When the wearer flips the lenses of a clip-on, this spring has to make them click into place at 0°, 90° and 180°. The lenses hang on a 1.5 mm shaft with three flats, 9.4 mm long and 0.6 mm from its axis; from that axis (y back, z up) two posts stand in front at x = ±3.7 to ±5.7, with fronts at y = −2.4, tops at z = 2.9, front top edges rounded to 1 mm and cheeks outside them. At their feet a ledge juts forward, its top at z = −0.85. The 7.4 mm well between the posts cuts through the ledge, runs from y = −3.4 back to y = 1.7 and is crossed by a fixed bar with its front at y = −2.4 and its underside at z = −2.6, rounded to 0.6 mm where the two meet. It must go on from above, stay on as the shaft turns, and hold 2.4 N mm, twice the lenses' weight, in sweat, with the shaft shifting up to 0.9 mm sideways; the yearly need is 200,000.

A bent strip of 301 spring steel, 0.15 mm thick, straddles posts and shaft. It is made in a progressive die and blackened. Its rear tongue presses on the flat that faces back, and each corner of the shaft spreads it by 0.75 − 0.6 = 0.15 mm. Each leg is bent 3.5° further in than it sits and is drawn, which gives the preload.

The crown is 10.9 mm wide and leaves 0.25 mm to each cheek. Both legs narrow to 7 mm tongues to enter the well. That also leaves 1.2 mm of flat on each side, more than the 0.9 mm shift.

The front tongue curls under the bar, so the turning shaft can't drag the clip up. The rear tongue flares back by 25° to ride over the shaft at fitting. The tightest bend has a 0.6 mm radius, four thicknesses. Holding torque is an estimated 2.2 N mm without friction, just short, so first samples must be tested.

CAD program (FreeCAD, mm):

```python
"""Hinge clip, drawn as it sits. The shaft's axis lies at y = 0, z = FLIP_Z."""

import math

import FreeCAD as App
import Part
from FreeCAD import Vector

FLIP_Z = 42.5
SHAFT_D = 1.5
FLAT = 0.6  # axis to each detent flat
PLAY = 0.2
BAR_Z0 = 38.3
BAR_T = 2.4
JOURNAL_R = (SHAFT_D + PLAY) / 2
LEDGE_Z1 = FLIP_Z - JOURNAL_R
POST_X, POST_Z = 5.7, 45.4
POST_Y = -2.4
WELL_W = 7.4
CATCH_Z = 39.9
CLIP_GAP = 0.25  # to the cheeks and the ledge
CLIP_W, CLIP_R, CLIP_Z = 2 * (POST_X - CLIP_GAP), 1, LEDGE_Z1 + CLIP_GAP
CLIP_T = 0.15
CLIP_Y = FLAT - 0.05  # the rear tongue presses into the shaft's flat
CLIP_TONGUE_W, CLIP_REAR_Z = WELL_W - 2 * PLAY, FLIP_Z + JOURNAL_R + PLAY
END_R, HOOK_ANGLE, HOOK_L = 4 * CLIP_T, 60, 0.35
FLARE_Z, FLARE_ANGLE, FLARE_L = 41.1, 25, 0.8  # leads the rear tongue over the shaft


def bend(y, z, radius, angle, length=0):
    """The end of an arc that turns from straight down towards +y, plus a straight length."""
    a = math.radians(angle)
    return Vector(
        -CLIP_W / 2,
        y + radius * (1 - math.cos(a)) + length * math.sin(a),
        z - radius * math.sin(a) - length * math.cos(a),
    )


def line(start, end):
    return Part.LineSegment(start, end).toShape()


def arc(y, z, radius, angle):
    """The whole arc of a bend."""
    return Part.Arc(
        bend(y, z, radius, 0),
        bend(y, z, radius, angle / 2),
        bend(y, z, radius, angle),
    ).toShape()


def side(hook, shoulder_r, flare):
    """The edges of one side of the strip, from the hook to the flare."""
    # the shoulders bend upwards from the legs, so one of their signs is negative
    front = (hook[0], shoulder_z, shoulder_r, -90)
    rear = (flare[0], shoulder_z, -shoulder_r, 90)
    return [
        line(bend(*hook, HOOK_L), bend(*hook)),
        arc(*hook),
        line(Vector(-CLIP_W / 2, hook[0], hook_z), Vector(-CLIP_W / 2, hook[0], shoulder_z)),
        arc(*front),
        line(bend(*front), bend(*rear)),
        arc(*rear),
        line(Vector(-CLIP_W / 2, flare[0], shoulder_z), Vector(-CLIP_W / 2, flare[0], FLARE_Z)),
        arc(*flare),
        line(bend(*flare), bend(*flare, FLARE_L)),
    ]


hook_z = CATCH_Z + END_R
shoulder_z = POST_Z - CLIP_R
inner_hook = (POST_Y, hook_z, END_R, HOOK_ANGLE)
outer_hook = (POST_Y - CLIP_T, hook_z, END_R + CLIP_T, HOOK_ANGLE)
inner_flare = (CLIP_Y, FLARE_Z, END_R + CLIP_T, FLARE_ANGLE)
outer_flare = (CLIP_Y + CLIP_T, FLARE_Z, END_R, FLARE_ANGLE)

# inner side, from the hook to the flare
edges = side(inner_hook, CLIP_R, inner_flare)
edges.append(line(bend(*inner_flare, FLARE_L), bend(*outer_flare, FLARE_L)))
# outer side, back to the hook
edges += reversed(side(outer_hook, CLIP_R + CLIP_T, outer_flare))
edges.append(line(bend(*outer_hook, HOOK_L), bend(*inner_hook, HOOK_L)))

clip = Part.Face(Part.Wire(edges)).extrude(Vector(CLIP_W, 0, 0))

# both legs narrow to tongues
for top, y in ((CLIP_Z, -BAR_T * 2), (CLIP_REAR_Z, 0)):
    for x in (-POST_X, CLIP_TONGUE_W / 2):
        notch = Part.makeBox(
            POST_X - CLIP_TONGUE_W / 2, BAR_T * 2, top - BAR_Z0, Vector(x, y, BAR_Z0)
        )
        corners = [e for e in notch.Edges if abs(e.tangentAt(e.FirstParameter).y) > 0.9]
        clip = clip.cut(notch.makeFillet(PLAY, corners))

result = clip
Part.show(result)
```
